The two outer arms of a scissor lift stand with their inner faces 1,020 mm apart, and they need a cross-piece 1,480 mm above the centre pivot, along the arm, to keep them parallel when the deck is pushed sideways. Up to 3 kN acts across the deck and is shared by two scissor frames, each with 2,300 mm of arm above its centre pivot. With the lift closed, the crossing arms come within about 230 mm of the cross-piece's axis; six are needed a year.

The job is to resist racking, so the cross-piece must be stiff in bending whichever way the arms lean, and in twist as well. A round tube does both and needs no orientation when it is set up for welding.

One frame's share is 1.5 kN over 2,300 mm, or 3.45 kN m. If this cross-piece resisted all of it, half at each end, it would carry 1.7 kN m. A 101.6 x 8 tube in S355 has a section modulus of 51 cm³, so that is 34 MPa.

Its radius of 51 mm leaves more than 160 mm to the crossing arms. The ends are sawn square at 1,020 mm and butt against the flat inner faces of the arms, where a fillet runs all round. No holes in the arms are needed.

The model, in CadQuery:

```python
"""Brace tube."""

import cadquery as cq

END_TUBE_D = 101.6
END_TUBE_WALL = 8
ARM_W = 80
OUTER_Y = 550

# A length of stock along x, centred.
result = (
    cq.Workplane("YZ")
    .circle(END_TUBE_D / 2)
    .circle(END_TUBE_D / 2 - END_TUBE_WALL)
    .extrude((2 * OUTER_Y - ARM_W) / 2, both=True)
)
```
